Over a platen at up to 190 °C we need a shield that keeps heat from the press drive above and the housing in front, and supports the platen's leads.

Datum: press axis, and z 0 on four spacers at (±50, ±30), through which M4 screws pass. The platen below is 112 x 76 mm, from z −8 down to −24. A loose frame around it can rise to z −22.5. A 5 mm plate, 112 x 80 mm, clamps down from above. Through it come the ends of M5 screws at (±40, ±15) and, on the axis, an 8 mm lead screw.

A thermal cut-out, 16.2 mm across, stands on the platen at (28, 29.5) and rises past the shield; its live tabs reach 6.4 mm to each side and need 4 mm of air. Leads leave to the rear, in two M4 clips at x ±49, z 13, facing rearward at y 43.5. Guide posts limit the width to x ±64. 800 per year.

Stainless 304 conducts heat poorly and needs no coat at this temperature, so the shield is 1 mm sheet, laser cut, tumbled and bent.

The top is 116 mm wide, 2 mm past the platen on each side. At the front a skirt drops to z −21, with 3 mm of air to the platen. It covers the gap at the spacers and most of the platen's edge, and stays 1.5 mm above the loose frame. The rear has no skirt, because the leads leave there.

A notch 22 mm wide, open to the rear, lets the cut-out through. The live tabs keep 4.6 mm to its sides. Screw ends pass through 6.6 mm holes and the lead screw through one of 12 mm.

Two lugs, 16 mm wide, are bent up behind the clamping plate for the clips. Sheet of 1 mm is too thin to tap, so each has a 5.4 mm hole for an M4 clinch nut, of the hardened grade that stainless needs.

The model, in OpenSCAD:

```openscad
// Hood.

$fn = 96;

THIN = 1;
HEATER_X = 28;
CUT_OUT_AT = [HEATER_X, 29.5];
SPACERS = [100, 60];
HOOD = [116, 84];
HOOD_SKIRT = 22;
NOTCH_W = 22;
LUG_X = 49;
LUG_Y = 43.5;
LUG_W = 16;
LUG_UP = 13;
SPRINGS = [80, 30];
CLEAR_M4 = 4.5;
CLEAR_M6 = 6.6;
CLINCH_HOLE_M4 = 5.4;
eps = 0.01;

function arc(centre, r, from, to, steps = 24) =
    [for (i = [0:steps])
        let (a = from + (to - from) * i / steps)
        centre + r * [cos(a), sin(a)]];

module grid(pitches) {
    for (i = [-1, 1], j = [-1, 1])
        translate([i * pitches[0] / 2, j * pitches[1] / 2])
            children();
}

// Section of a sheet with its legs along +x and +y, measured from the corner
// of the centre line, bent to an inside radius of one thickness.
module folded(leg_x, leg_y, thickness) {
    centre = 1.5 * thickness * [1, 1];
    polygon(concat(
        [[leg_x, -thickness / 2], [leg_x, thickness / 2]],
        arc(centre, thickness, 270, 180),
        [[thickness / 2, leg_y], [-thickness / 2, leg_y]],
        arc(centre, 2 * thickness, 180, 270)
    ));
}

// Extrudes a section drawn in y and z along x, centred on x = 0.
module along_x(length) {
    translate([-length / 2, 0, 0])
        rotate([90, 0, 90])
            linear_extrude(length)
                children();
}

module cut_out_notch() {
    r = 5;
    translate([CUT_OUT_AT[0], CUT_OUT_AT[1] + 10])
        offset(r = r)
            square([NOTCH_W - 2 * r, 2 * 10 + NOTCH_W - 2 * r], center = true);
}

module sheet() {
    front = (THIN - HOOD[1]) / 2;
    along_x(HOOD[0])
        translate([front, THIN / 2])
            rotate(-90)
                folded(HOOD_SKIRT - THIN / 2, LUG_Y - 3.5 - front, THIN);
}

// lugs for the clips
module lug() {
    y = LUG_Y - THIN / 2;
    difference() {
        along_x(LUG_W)
            translate([y, THIN / 2])
                rotate(90)
                    folded(LUG_UP + LUG_W / 2 - THIN / 2, 6, THIN);
        translate([0, y, LUG_UP])
            rotate([90, 0, 0])
                cylinder(d = CLINCH_HOLE_M4, h = THIN + 2 * eps, center = true);
    }
}

difference() {
    union() {
        sheet();
        for (s = [-1, 1])
            translate([s * LUG_X, 0, 0])
                lug();
    }
    translate([0, 0, -eps])
        linear_extrude(THIN + 2 * eps) {
            cut_out_notch();
            grid(SPACERS)
                circle(d = CLEAR_M4);
            grid(SPRINGS)
                circle(d = CLEAR_M6);
            circle(6);
        }
}
```
